- Closes the skin side of a muscle sensor worn on the upper arm, and backs its circuit board.
- Datum: middle of the case's open rim; z into the case.
- Case opening: 37.8 × 23.8 mm, corners 2.4 mm. At +x a bay 11.6 mm wide, centred on y = 1, runs on to x = 33.4.
- Board: underside at z = 3.2, 1 mm thick.
- Snap sockets on the board: 7 mm across, reaching down to the rim, at (−14, 1), (6, 1) and (28.5, 1).
- Screws: 2.2 × 6.5 mm at (−11.5, 8) and (14.5, −8), through the board into posts that start at z = 4.2. Heads are 4.2 mm across and 1.8 mm high.
- Three solder joints, 3.6 mm apart along x about (−9, −8), stand less than 2 mm below the board.
- Electrodes lie flat on the outside, so nothing may stand out. Light handling loads.
- 20 a year.

The snap sockets settle the thickness. At 3.2 mm the lid fills the space between rim and board, supports the board over most of its face and ends flush with the sockets. Its outline follows the opening with 0.2 mm of play all round, and the socket holes are 7.4 mm.

The screw heads sink into counterbores 4.6 mm wide and 2 mm deep, which keeps them off the electrodes. The remaining 1.2 mm of lid and the 1 mm board leave 4.3 mm of screw in the posts. A slot 2 mm deep on the board side clears the solder joints.

Loads are small, so PETG does. It prints on the face that meets the board, in 0.1 mm layers. The counterbores then open upward and need no supports, and the solder slot is narrow enough to bridge at 2.4 mm.

CAD program (build123d, mm):

```python
"""Sensor lid."""

from build123d import *

M2_CLEAR = 2.4
CASE_L = 41
CASE_W = 27
CASE_WALL = 1.6
CASE_R = 4
LID_T = 3.2
LID_PLAY = 0.2
AMP_HOLES = [(-11.5, 8), (14.5, -8)]
PAD_PITCH = 20
SNAP_ROW = 1
SNAP_D = 7
PAD_AT, REFERENCE_AT = (-4, SNAP_ROW), (28.5, SNAP_ROW)
SNAPS = [*[(PAD_AT[0] + way * PAD_PITCH / 2, SNAP_ROW) for way in (-1, 1)], REFERENCE_AT]
TAB_W = 14.8
TAB_END = 35
AMP_WIRES = (-9, -8)
WIRE_PITCH = 3.6
FLIP = Rot(180, 0, 0)


def sensor_outline(inset):
    """The case in plan, inset from its skin."""
    with BuildSketch() as outline:
        Rectangle(CASE_L - 2 * inset, CASE_W - 2 * inset)
        with Locations((0, SNAP_ROW)):
            Rectangle(TAB_END - inset, TAB_W - 2 * inset, align=(Align.MIN, Align.CENTER))
        inside = lambda v: abs(v.X - CASE_L / 2 + inset) < 0.1 and abs(v.Y - SNAP_ROW) < TAB_W / 2
        fillet(outline.vertices().filter_by(inside), 0.5 + inset)
        fillet(outline.vertices().filter_by(lambda v: v.X > TAB_END - inset - 0.1 or abs(v.Y) > CASE_W / 2 - inset - 0.1), CASE_R - inset)
    return outline.sketch


with BuildPart() as lid:
    extrude(sensor_outline(CASE_WALL + LID_PLAY), LID_T, dir=(0, 0, 1))
    with Locations(*SNAPS):
        Hole(SNAP_D / 2 + LID_PLAY)
    with Locations(*[Pos(p) * FLIP for p in AMP_HOLES]):
        CounterBoreHole(M2_CLEAR / 2, 2.3, 2)
    with BuildSketch(Plane.XY.offset(LID_T)):  # room for the lead's solder joints
        with Locations(AMP_WIRES):
            SlotCenterToCenter(2 * WIRE_PITCH, 2.4)
    extrude(amount=-2, mode=Mode.SUBTRACT)

result = lid.part
```
